Design the block on the column's rear face that ends the carriage's upward travel. Two inductive switches, 8 mm in diameter, rise with the carriage at the same height, 40 and 19.5 mm left of the column's middle. Their faces pass 19.5 mm off the column, and they should see steel within 2 mm. The first must trip at 110 mm of travel and the second 5 mm later. At 120 mm a plunger with a head of 38 mm, centred 33 mm left and 23 mm off the column, strikes the block from below with 2.6 kN.

The column is a square tube of 100 mm, with a 4 mm wall and corners of 8 mm radius. A chain stands in the middle, 10 mm to each side. The carriage's housing passes 22 mm off the column. Mud and rain are normal. 200 a year.

One block can serve both switches and the plunger if its underside has two levels. I saw it from S235 flat bar, 35 wide, 18 deep and 35 high, and weld it to the column from 48 to 13 mm left of the middle. That leaves 3 mm to the chain. The outer 6 mm stand over the column's rounded corner, where the weld fills a gap of up to 2.7 mm.

A depth of 18 puts the rear face 1.5 mm from the switches and 4 mm from the passing housing.

The step is milled 5 mm high over the 17 mm next to the chain. The second switch therefore trips 5 mm after the first, and the distance is fixed in the steel, not set by hand. The step's edge lies 10.5 mm from that switch's axis, clear of its 4 mm radius.

The plunger strikes the remaining 18 mm of full height. At the outer edge 2.6 kN makes 47 N m, which the 35 mm height turns into a pull of about 1.3 kN at the welds. They also carry the 2.6 kN itself as shear, so up to 2.9 kN together.

The model, in CadQuery:

```python
"""Stop dog. It trips the upper limit, then with its step the overrun switch; past them, the plunger meets its underside.

The origin is the middle of the underside, 30.5 mm left of the column's middle and 9 mm off its rear face; x points to the chain, y away from the column, z up.
"""

import cadquery as cq

DOG_D = 18
DOG_H = 35
STOP_DOG_W = 35  # two switches read it, side by side
OVERRUN_W, OVERRUN_STEP = 17, 5  # a step in its underside trips the overrun switch after the upper limit

result = (
    cq.Workplane("XY")
    .box(STOP_DOG_W, DOG_D, DOG_H, centered=(True, True, False))
    .cut(
        cq.Workplane("XY")
        .box(OVERRUN_W, DOG_D, OVERRUN_STEP, centered=(True, True, False))
        .translate(((STOP_DOG_W - OVERRUN_W) / 2, 0, 0))
    )
)
```
